Background: a gripper holds oily steel plates of up to 3 kg between two steel pads, and this part is the gripping face on each pad.

- It is bonded into a recess 70.4 × 28.4 mm and 2 mm deep, with corner radii of 4.2 mm.
- Two screw heads, 10 mm across, stand 1 mm above the recess's floor, 7 mm to each side of its centre on the long axis. They must stay reachable with the part in place.
- The work's face lies 1 mm outside the recess's rim.
- It is pressed with 320 N in normal use, and with 90 N when the air supply has failed. The plate must not slip then, though covered in cutting oil.
- Temperature 5 to 50 °C.
- It wears and is replaced, so it should be cheap: 600 a year plus spares, with no tool over 1,000 euros.

Nitrile rubber stands cutting oil and grips steel, so the lining is cut from 3 mm nitrile sheet: 2 mm in the recess and 1 mm proud of it. A mould would buy nothing for a flat part. A steel-rule die cuts outline, holes and slots in one stroke and stays well within the tooling limit.

The outline is 70 × 28 mm with 4 mm corners, 0.2 mm smaller than the recess all round, which leaves room for adhesive.

Oil trapped under a flat face would carry part of the load, so four slots, 3 mm wide and 20 mm long, take it up. They stand across the long axis at 18 and 27 mm from the centre, and leave at least 4 mm of rubber round them.

Two 11 mm holes clear the screw heads and let a key in. About 1,520 mm² of rubber remains, so 320 N presses with only 0.2 MPa.

CAD program (CadQuery, mm):

```python
"""Pad lining."""

import cadquery as cq

COUNTERBORE = {4: 8, 6: 11, 10: 17}
LINING_W = 70
LINING_H = 28
LINING_T = 3
LINING_R = 4
DRAIN_W, DRAIN_L, DRAIN_X = 3, 20, (18, 27)
PAD_M = 6
PAD_SCREW_X = 7

result = (
    cq.Workplane("XY")
    .box(LINING_W, LINING_H, LINING_T, centered=(True, True, False))
    .edges("|Z")
    .fillet(LINING_R)
    .cut(
        cq.Workplane("XY")
        .pushPoints([(-PAD_SCREW_X, 0), (PAD_SCREW_X, 0)])
        .circle(COUNTERBORE[PAD_M] / 2)
        .extrude(LINING_T)
    )
    .cut(
        cq.Workplane("XY")
        .pushPoints([(side * x, 0) for x in DRAIN_X for side in (-1, 1)])
        .slot2D(DRAIN_L, DRAIN_W, 90)
        .extrude(LINING_T)
    )
)
```
